Design the front half of a toy robot's body: head, neck and trunk in one piece. Datum: floor z = 0, seam with the rear shell y = 0, face toward −y, centre x = 0. Stay within 42 mm of the seam.

- Rear shell: 2.3 mm thread-forming screws come from behind at (±26.5, 179.5), (±43, 142) and, through the leg pivots, (±25.5, 57). Its 2.1 mm dowel holes are at (±38.4, 75) and (±36.2, 96).
- Legs: 5.45 mm bores on those hip pivots; their front faces lie at y = −5. Below the pivots the thighs reach y = −13, and swing 60° outward and 7° inward.
- Two blue lenses with ears 1.8 mm thick. Ear holes are 2.2 mm, at (±41.6, 159 ± 3.5) on y = −20 and (±29.5, 88.5 ± 3.5) on y = −19.5. A thumb pushes each lens inward with 50 N.
- Shoulder covers: 19.4 mm round on an axis along x at z = 112.4; ears with 2.1 mm holes at (±26.4, 112 ± 3.5), front face y = −9.6.
- Ear caps: 27.2 mm necks on the axis z = 157, at x = ±52.5.
- Crown: a cap in the top of the head, 46.2 mm wide and 38.8 mm deep, centred on x = y = 0. Its front foot, 12 mm wide, lies inside the shell at z = 181.8 to 183.7, y = −17.3 to −21.9.
- Pedestal: a 5.2 mm stem turns on the axis x = y = 0 and enters the trunk from below, up to z = 44.
- Inside, the motor reaches y = −28 at z = 146.

Indoor use by children; 200,000 a year.

One ABS moulding, 1.5 mm thick, with everything drawn along y so that windows, posts and pegs come from two mould halves. Half of each opening for ears, shoulders and legs lies in the seam, so ears and legs are trapped as the shells close.

The head screws get 4.6 mm pillars with 1.9 mm pilots. At the hips, 5.2 mm posts run in the 5.45 mm leg bores and end in short tapered spigots that centre on the rear shell. A rib across each post stands 0.2 mm off the leg's face.

The lenses sit on 2 mm pegs that are melted over to 3.2 mm heads. A 50 N thumb at one end of a lens, level with the pegs, puts 25 N on each of two, 25/3.14 = 8 MPa. High on the visor, at (20, 171), it levers the lens about the lower edge of the posts, z = 153.5. The upper pegs, 9 mm above that edge, then share 50 × 17.5/9 = 97 N, and the nearer one takes 74% of it: 72 N, or 23 MPa. Low on the chest lens, at (13, 72), it is worse: the lens levers about the upper edge of its posts, z = 94. The lower pegs, 9 mm below that edge, share 50 × 22/9 = 122 N, and the nearer one takes 72% of it: 88 N, or 28 MPa. ABS yields at about 40 MPa, so no screws are needed. The shoulder covers get similar pegs for cement.

Four 2 mm seam dowels keep the long trunk edges flush. The decorative lines are 0.45 mm deep, which leaves about 1 mm of wall.

The model, in build123d:

```python
"""Front shell as fitted, its lens pegs melted over; staked = False gives it as moulded."""

import math
from functools import cache
from build123d import *

FRONT, REAR = -1, 1  # the halves of every shell meet at y = 0; the robot's left is +x
WALL, LIMB_WALL, GAP = 1.5, 1.4, 0.1
DRAFT, RIB_DRAFT = 0.6, 0.5  # degrees
LINE_WIDTH, LINE_DEPTH = 0.9, 0.45  # moulded panel lines
PILOT_D = 1.9
PILLAR_D, SLEEVE_D = 4.6, 7.2
SPIGOT = 0.8
POST_D = 5.2
POST_SPIGOT = 3.6
HEAD_Z, EAR_X = 157, 52.5
HEAD = [(0, 35.4, 38, 2), (13, 34.6, 37.1, 2), (26, 32, 34.2, 2), (39, 26.8, 28.2, 2), (EAR_X, 17.8, 18, 2)]
EAR_NECK = 13.6
CROWN_W, CROWN_D, CROWN_R, CROWN_FOOT = 46, 39, 7, (181.8, 183.7)
HEAD_SCREWS = [(26.5, 179.5), (43, 142)]  # x, z; the screws come from behind
VISOR = [(0, 145, 60), (36.9, 151.2, 1), (38.2, 167.4, 1), (26.5, 173.6, 3), (0, 178.2, 100)]
CHEST = [(15.7, 68.2, 1.5), (25.3, 79.6, 1.5), (25.3, 97.6, 1.5), (15.7, 106.6, 1.5)]
VISOR_PEGS, CHEST_PEGS = (41.6, 159, -20), (29.5, 88.5, -19.5)  # x, z and the seat's y
PEG_D, PEG_HEAD, PEG_PITCH = 2, (3.2, 0.9), 7
LENS_EAR_T = 1.8
BROW = [(0, 179.6), (12, 178.7), (23.3, 176.3), (42, 184.5)]  # panel lines, as (x, z)
CHEEK = [(17.3, 148.5), (23.4, 123.7)]
SMILE = [(0, 130.7), (11, 132.1), (20.2, 135.8)]
TRUNK = [(40.5, 13, 6.5, 7), (42.5, 17.5, 12, 13), (47, 25, 18.5, 22), (52, 31, 23.5, 32), (56, 35, 26.3, 38), (59, 38.2, 28.3, 41),
         (63, 40.7, 30.1, 43), (71, 41.6, 31.5, 44), (86, 40.8, 32.3, 44), (98, 39.1, 31.5, 44), (106, 37.1, 30.2, 44),
         (114, 34.3, 28, 42), (119, 31.2, 25.8, 32), (122, 28.2, 23.8, 24.5), (123.5, 25.3, 21.5, 20.5)]
FULLNESS = {FRONT: 2.6, REAR: 4}
NECK = [(118, 22, 19, 2.3), (132, 22, 19, 2.3)]
BACK_Y = 31
FLANK_LINES = [[(24, z), (43, z)] for z in (94.4, 91.6, 84.4, 81.6)]
COLLAR_LINE = [(0, 120.3), (16, 120.3), (16, 124)]
BELT_LINES = [[(0, 55.4), (10, 55.6), (19, 56.2)], [(0, 49.4), (9, 50.6), (16, 54.4)]]
SEAM_DOWELS, SEAM_POST_D, DOWEL_L = [(38.4, 75), (36.2, 96)], 4, 2.5  # they keep the trunk's halves flush
SHOULDER_X, SHOULDER_Z, SHOULDER_R = 36, 112.4, 9.7
COVER_PEGS = (26.4, 112, 9.6)  # x, z and the seat's y
HIP_X, HIP_Z, HIP_R, HIP_DEPTH = 25.5, 57, 10.8, 21.4
LEG_ROOT_R = 7.8
LEG_ROOT_Y = 5
THIGH_DEPTH = 13
HIP_OPENING = [(13.3, 30, 0), (50, 30, 0), (50, 67.1, 0), (31, 67.1, 0), (HIP_X, HIP_Z, 0), (13.3, 51.4, 0)]
BELL_TOP = 36
STEM_D = 5.2
STEM_TOP = 44
PROP_Z = 201


def polar(radius, angle):
    return radius * math.cos(math.radians(angle)), radius * math.sin(math.radians(angle))


CUT = Mode.SUBTRACT


def both(places):
    return [(way * x, *rest) for x, *rest in places for way in (1, -1)]


def symmetric(half):
    return half + [(-x, z, r) for x, z, r in reversed(half) if x]


def oblong(x0, x1, z0, z1, r=0):
    (x0, x1), (z0, z1) = sorted((x0, x1)), sorted((z0, z1))
    return [(x0, z0, r), (x1, z0, r), (x1, z1, r), (x0, z1, r)]


def outline(corners, inset=0):
    """Lines and arcs round anticlockwise corners (x, y, radius), drawn inset further in."""
    points, bends = [Vector(x, y) for x, y, _ in corners], []
    for k, (p, (_, _, r)) in enumerate(zip(points, corners)):
        a, b = (p - points[k - 1]).normalized(), (points[(k + 1) % len(points)] - p).normalized()
        turn = math.atan2(a.cross(b).Z, a.dot(b))
        inward = Vector(-a.Y - b.Y, a.X + b.X).normalized()
        r = r and max(r - math.copysign(1, turn) * inset, 0.4 * r)
        p = p + inward * (inset / math.cos(turn / 2))
        leg = r * abs(math.tan(turn / 2))
        bends.append((p - a * leg, p + inward * math.copysign(r / math.cos(turn / 2) - r, turn), p + b * leg))
    edges = []
    for bend, after in zip(bends, bends[1:] + bends[:1]):
        if (bend[2] - bend[0]).length > 1e-6:
            edges.append(Edge.make_three_point_arc(*bend))
        edges.append(Edge.make_line(bend[2], after[0]))
    return Wire(edges)


def slab(corners, y0, y1, draft=0, inset=0):
    """An outline in x and z, extruded from y0 to y1; it narrows by draft."""
    face = Plane.XZ.offset(-y0) * Face(outline(corners, inset))
    way = Vector(0, y1 - y0, 0)
    face = face if face.normal_at().dot(way) > 0 else -face
    return Solid.extrude_taper(face, way, draft) if draft else Solid.extrude(face, way)


def plinth(corners, z0, z1, draft=0, inset=0):
    """The same for an outline in x and y, from z0 to z1."""
    return slab(corners, -z0, -z1, draft, inset).rotate(Axis.X, -90)


def block(x0, x1, y0, y1, z0, z1, draft=0):
    return slab(oblong(x0, x1, z0, z1), y0, y1, draft)


def rod(x, z, d, y0, y1, draft=0):
    """A round post along y, d across at y0; it narrows by draft."""
    plane, length = Plane((x, y0, z), (1, 0, 0), (0, y1 - y0, 0)), abs(y1 - y0)
    if draft:
        return Solid.make_cone(d / 2, d / 2 - length * math.tan(math.radians(draft)), length, plane)
    return Solid.make_cylinder(d / 2, length, plane)


def upright(x, y, d, z0, z1, draft=0):
    return rod(x, y, d, -z0, -z1, draft).rotate(Axis.X, -90)


def turned(profile):
    """A revolve about z. Points are (r, z); a list of points among them is a smooth curve from the point before."""
    edges, last = [], profile[0]
    for step in profile[1:] + profile[:1]:
        through = [Vector(r, 0, z) for r, z in ([last, *step] if isinstance(step, list) else [last, step])]
        last = step[-1] if isinstance(step, list) else step
        edges.append(Edge.make_line(*through) if len(through) == 2 else Edge.make_three_point_arc(*through) if len(through) == 3 else Edge.make_spline(through))
    return Solid.revolve(Face(Wire(edges)), 360, Axis.Z)


def cap(r, low, top):
    """For a revolve: the arc of a ball's cap from (r, low) to its pole."""
    radius = (r ** 2 + (top - low) ** 2) / (2 * (top - low))
    return [(r / 2, top - radius * (1 - math.sqrt(1 - (r / 2 / radius) ** 2))), (0, top)]


def pillar(x, z, side, length):
    """A boss that a screw cuts into."""
    return rod(x, z, PILLAR_D, -side * 3, side * length, -DRAFT)


def pilot(x, z, y0, y1):
    way = math.copysign(1, y1 - y0)
    return rod(x, z, PILOT_D, y0, y1, DRAFT).fuse(rod(x, z, PILOT_D + 0.7, y0 - way * 0.1, y0 + way * 0.5, 35))


def spigot(x, z):
    """On the front half of a pivot post."""
    return rod(x, z, POST_SPIGOT + 0.2, -0.1, SPIGOT - 0.1, 10)


def across_x(points, x, width):
    """A profile in y and z, so wide about x."""
    return Solid.extrude(Face(Wire.make_polygon([(x - width / 2, y, z) for y, z in points])), (width, 0, 0))


def between(rows, s):
    """The row at s, on curves that pass through the rows without overshooting them."""
    s = min(max(s, rows[0][0]), rows[-1][0])
    k = max(i for i in range(len(rows) - 1) if rows[i][0] <= s)
    h, out = rows[k + 1][0] - rows[k][0], []
    t = (s - rows[k][0]) / h
    for c in range(1, len(rows[0])):
        rates = [(b[c] - a[c]) / (b[0] - a[0]) for a, b in zip(rows, rows[1:])]
        slopes = [rates[0], *((p + q) / 2 * min(1, 4 * min(p / q, q / p)) if p * q > 0 else 0 for p, q in zip(rates, rates[1:])), rates[-1]]
        out.append((1 + 2 * t) * (1 - t) ** 2 * rows[k][c] + t * (1 - t) ** 2 * h * slopes[k] + t * t * (3 - 2 * t) * rows[k + 1][c]
                   + t * t * (t - 1) * h * slopes[k + 1])
    return out


def inside(rows, s, wall):
    """Half width, depth and fullness at s, one wall under the surface."""
    near = [(between(rows, s + wall * math.sin(k * math.pi / 24)), wall * math.cos(k * math.pi / 24)) for k in (range(-11, 12) if wall else [0])]
    return min(r[0] - less for r, less in near), min(r[1] - less for r, less in near), between(rows, s)[2]


def mirrored(rows):
    return [(-s, *rest) for s, *rest in reversed(rows[1:])] + rows


def arch(s, half, depth, n, past, tilt):
    """One section: a superellipse that leans in and tilts for draft, and starts past the parting."""
    lean = (depth + past) * math.tan(math.radians(1.5)) * (n > 2)
    rays = [math.pi * k / 14 for k in range(15)]
    unit = [(math.cos(t) / r, math.sin(t) / r) for t in rays for r in [(abs(math.cos(t)) ** n + abs(math.sin(t)) ** n) ** (1 / n)]]
    points = [Vector(s - tilt * rise, (half - lean * v) * u, rise) for u, v in unit for rise in [(depth + past) * v - past]]
    ends = [Vector(-tilt * rise, -lean, rise) * (math.pi / 14) for rise in (depth + past, -depth - past)]
    return Wire([Edge.make_spline(points, ends, parameters=list(range(15)), scale=False), Edge.make_line(points[-1], points[0])])


def evenly(points, steps, weights):
    """Those of the points that lie at even steps: a loft through uneven sections bulges."""
    run = [0]
    for a, b in zip(points, points[1:]):
        run.append(run[-1] + math.hypot(*(w * (p - q) for w, p, q in zip(weights, a, b))))
    return [min(zip(run, points), key=lambda p: abs(p[0] - run[-1] * k / steps))[1] for k in range(steps + 1)]


def hull(rows, plane, steps, wall=0):
    """Half of a smooth body along the plane's x, rising along its z. With wall: the room inside."""
    first, last = rows[0][0] + wall, rows[-1][0] - wall
    fine = [(s, *inside(rows, s, wall)) for k in range(201) for s in [first + (last - first) * k / 200]]
    tilt = lambda s: math.tan(math.radians(0.7)) * (2 * s - first - last) / (last - first)
    return Solid.make_loft([plane * arch(*row, 0.5 + wall / 5, tilt(row[0])) for row in evenly(fine, steps, (1, 1, 1))])


def beyond(side):
    """All that lies past the parting, for the half on that side."""
    return block(-90, 90, 0, -side * 30, -90, 230)


def trunk_rows(side):
    return [(z, half, front if side == FRONT else rear, FULLNESS[side]) for z, half, front, rear in TRUNK]


@cache
def head(side, wall=0):
    return hull(mirrored(HEAD), Plane((0, 0, HEAD_Z), (1, 0, 0), (0, side, 0)), 16, wall)


@cache
def trunk(side, wall=0):
    body = hull(trunk_rows(side), Plane((0, 0, 0), (0, 0, 1), (0, side, 0)), 31, wall)
    return body.cut(block(-50, 50, BACK_Y - wall, 50, 30, 130)) if side == REAR else body


@cache
def skin(side, wall=0):
    """Head, neck, trunk and hip balls as one body."""
    r, depth = HIP_R - wall, HIP_DEPTH - wall
    ball = turned([(0, -1), (r + 0.03, -1), (r - 0.3, depth - r + 0.4), cap(r - 0.3, depth - r + 0.4, depth)])
    with BuildPart() as body:
        add(trunk(side, wall))
        add(hull(NECK, Plane((0, 0, 0), (0, 0, 1), (0, side, 0)), 1, wall))
        add(head(side, wall))
        add([Pos(x, 0, z) * Rot(-90 * side, 0, 0) * Rot(0, 0, -90 * side) * ball for x, z in both([(HIP_X, HIP_Z)])])
    return body.part


def panel_lines(paths, side, start=1.2, width=LINE_WIDTH, draft=0):
    """Shallow grooves along paths seen from the front; a path that starts at x = 0 runs on across the middle."""
    bands = []
    for path in paths:
        left = [(-x, z) for x, z in path]
        for line in [left[:0:-1] + path] if path[0][0] == 0 else [path, left]:
            p = [Vector(*q) for q in line]
            ways = [(b - a).normalized() for a, b in zip(p, p[1:])]
            across = [Vector(-a.Y - b.Y, a.X + b.X) * (width / 2 / (1 + a.dot(b))) for a, b in zip(ways[:1] + ways, ways + ways[-1:])]
            rim = [q - n for q, n in zip(p, across)] + [q + n for q, n in zip(p, across)][::-1]
            bands.append(slab([(q.X, q.Y, 0) for q in rim], side * start, side * 45, draft))
    return bands


def capsule(r, way):
    """The shoulder ball, drawn out into the trunk."""
    body = turned([(0, -16), (r, -16), (r, 0), [polar(r, 45), (0, r)]])
    return Pos(way * SHOULDER_X, 0, SHOULDER_Z) * Rot(0, 90 * way, 0) * Rot(0, 0, 90) * body


def crown_window(inset=0, draft=0):
    """Its sides lean in from the seam, for draft."""
    half = [(CROWN_W / 2 - 0.3, -CROWN_D / 2, CROWN_R), (CROWN_W / 2 + 0.2, 0, 0), (CROWN_W / 2 - 0.3, CROWN_D / 2, CROWN_R)]
    return plinth(symmetric(half), CROWN_FOOT[0], PROP_Z, draft, inset)


@cache
def seam_openings(side):
    """Where ears, crown, shoulders, legs and stem pass through the seam."""
    with BuildPart() as hip:
        add(slab(HIP_OPENING, -side * 3, side * (THIGH_DEPTH + 0.7), DRAFT, -0.15))
        add(rod(HIP_X, HIP_Z, 2 * HIP_R + 0.3, side * (LEG_ROOT_Y + 0.4), side * 30, -DRAFT), mode=CUT)
        add(rod(HIP_X, HIP_Z, 2 * LEG_ROOT_R - 1, -side * 4, side * 30), mode=CUT)
    ears = [Pos(way * EAR_X, 0, HEAD_Z) * Rot(0, 90 * way, 0) * Rot(0, 0, 90 * way * side) * upright(0, 0, 2 * (EAR_NECK + GAP), -3, 15)
            for way in (1, -1)]
    return [hip.part, hip.part.mirror(Plane.YZ), *ears, *(capsule(SHOULDER_R + GAP, way) for way in (1, -1)), crown_window(),
            upright(0, 0, STEM_D + 0.8, BELL_TOP, STEM_TOP)]


def hip_posts(side):
    """Half of each hip pivot, and the ribs that the leg bears against."""
    posts = [rod(x, HIP_Z, POST_D, -side * 3, side * 33, -RIB_DRAFT) for x in (HIP_X, -HIP_X)]
    if side == REAR:
        return posts + [rod(x, HIP_Z, SLEEVE_D + 0.4, LEG_ROOT_Y + 0.2, 33, -DRAFT) for x in (HIP_X, -HIP_X)]
    return posts + [block(x - 0.5, x + 0.5, -LEG_ROOT_Y - 0.2, -30, HIP_Z - 3.9, HIP_Z + 3.9, -RIB_DRAFT) for x in (HIP_X, -HIP_X)]


def hip_roofs(side):
    """Ribs that close the leg openings from above."""
    x, z, _ = HIP_OPENING[3]
    return [block(way * (x - 2.2), way * 45, -side * 3, side * 35, z + 0.35, z + 1.45, -RIB_DRAFT) for way in (1, -1)]


def crown_shelf(side):
    """Its ramp lifts the crown's foot as the shell comes on."""
    low, high = CROWN_FOOT[0] - 2.2, CROWN_FOOT[0] - 0.3
    shelf = block(-6, 6, side * 12.5, side * 30, low, high, -RIB_DRAFT)
    return shelf.cut(across_x([(side * 12, high - 1.1), (side * 17, high + 0.2), (side * 12, high + 0.2)], 0, 14))


def seam_posts(side):
    return [rod(x, z, SEAM_POST_D, -side * 3, side * 30, -RIB_DRAFT) for x, z in both(SEAM_DOWELS)]


def peg_pairs(*places):
    return both([(x, z + way * PEG_PITCH / 2, y) for x, z, y in places for way in (1, -1)])


def lens_pegs():
    return peg_pairs(VISOR_PEGS, CHEST_PEGS)


def cover_pegs(side):
    return [(x, z, side * y) for x, z, y in peg_pairs(COVER_PEGS)]


def peg_posts(places):
    return [rod(x, z, 4, y, math.copysign(35, y), -DRAFT) for x, z, y in places]


def locating_pegs(side):
    """The ears of the shoulder covers are cemented on these"""
    return [rod(x, z, PEG_D, y + side, y - side * LIMB_WALL, DRAFT).fuse(rod(x, z, PEG_D - 0.05, y - side * LIMB_WALL, y - side * (LIMB_WALL + 0.8), 25))
            for x, z, y in cover_pegs(side)]


staked = True

(width, height), hips = PEG_HEAD, both([(HIP_X, HIP_Z)])
with BuildPart() as room:
    add(skin(FRONT, WALL))
    add([pillar(x, z, FRONT, 35) for x, z in both(HEAD_SCREWS)] + hip_posts(FRONT) + hip_roofs(FRONT) + [crown_shelf(FRONT)], mode=CUT)
    add(peg_posts(lens_pegs() + cover_pegs(FRONT)) + seam_posts(FRONT), mode=CUT)
with BuildPart() as lines:
    add(panel_lines([BROW, CHEEK, SMILE, COLLAR_LINE, *BELT_LINES], FRONT) + panel_lines(FLANK_LINES, FRONT, width=0.6, draft=-DRAFT))
    add(skin(FRONT, LINE_DEPTH), mode=CUT)
with BuildPart() as shell:
    add(skin(FRONT))
    add(beyond(FRONT), mode=CUT)
    add(lines.part, mode=CUT)
    add(room.part, mode=CUT)
    add(seam_openings(FRONT), mode=CUT)
    add([slab(symmetric(window), -22.5, -45, DRAFT) for window in (VISOR, CHEST)], mode=CUT)
    add([rod(x, z, PILLAR_D - 0.1, -1, SPIGOT - 0.1) for x, z in both(HEAD_SCREWS)] + [spigot(x, z) for x, z in hips])
    add([pilot(x, z, SPIGOT - 0.1, -15) for x, z in both(HEAD_SCREWS) + hips], mode=CUT)
    add([rod(x, z, PEG_D, -1, DOWEL_L, 1) for x, z in both(SEAM_DOWELS)] + locating_pegs(FRONT))
    # The pegs are melted over the ears of the lenses
    add([rod(x, z, PEG_D, y - 1, y + LENS_EAR_T + (0 if staked else height * (width / PEG_D) ** 2), DRAFT) for x, z, y in lens_pegs()])
    if staked:
        add([rod(x, z, width, y + LENS_EAR_T, y + LENS_EAR_T + height) for x, z, y in lens_pegs()])

result = shell.part
```
